A pallet truck's lift cylinder stands on the 12 mm floor of its drive frame and pushes down with up to 31 kN. We need a stiffener under that floor's rear edge to carry the push out to the frame's side walls, whose inner faces are 756 mm apart. Take the middle of the floor's underside as datum: the cylinder's axis is there, 6 mm ahead of the stiffener's front face, and about 58 mm of sound floor plate runs across at that point.

The lift crank swings up from below. Its cross tube comes to 114 mm under the floor, and its plates, which stand between 218 and 282 mm out on each side, come to 99 mm. Fore and aft the room reaches from 5 to 19 mm behind the cylinder's axis. It works indoors, and we build 80 a year.

The push bends the floor most in the middle, so the beam is deepest there: 110 mm between the knees at 150 mm each side, falling to 40 mm at the walls. That follows the bending moment. It also clears the crank's plates: at 218 mm out the beam is only 89 mm deep, where a straight 110 mm beam would be hit.

It is one upright plate of 8 mm S355, laser-cut and welded to floor and walls, then coated with the frame. As the worst case I take it as held only at its ends: 31.4 kN × 756 mm / 4 = 5.9 kN m. With the 58 mm of floor as its upper flange, the lower edge sees about 210 MPa. The plate alone would see about 370 MPa and yield, so the weld to the floor has to be structural. It runs along the beam's rear: the room ends 1 mm ahead of the front face, too little for a bead. The knees are rounded at 100 mm, so the lower edge has no sharp corner in tension.

The part in CadQuery (millimetres):

```python
"""Cross beam. Carries the cylinder's push out to the frame's side walls, under the floor's rear edge.

z = 0 is the floor's underside; y = 0 is the beam's front face, 6 behind the cylinder's axis, and +y points to the rear.
"""

import cadquery as cq

BODY_X, SIDE_T = 386, 8
INNER_X = BODY_X - SIDE_T
CROSS_BEAM_T, CROSS_BEAM_DEPTH, CROSS_BEAM_KNEE = 8, (110, 40), 150  # its depth in the middle and at the ends


def mirrored(half):
    """A symmetric outline from the corners of its +x half."""
    return [*half, *[(-x, y) for x, y in reversed(half)]]


middle, end = CROSS_BEAM_DEPTH
result = (
    cq.Workplane("XZ")
    .polyline(mirrored([(INNER_X, 0), (INNER_X, -end), (CROSS_BEAM_KNEE, -middle)]))
    .close()
    .extrude(-CROSS_BEAM_T)
    .edges("|Y")
    .edges("<Z")
    .fillet(100)
)
```
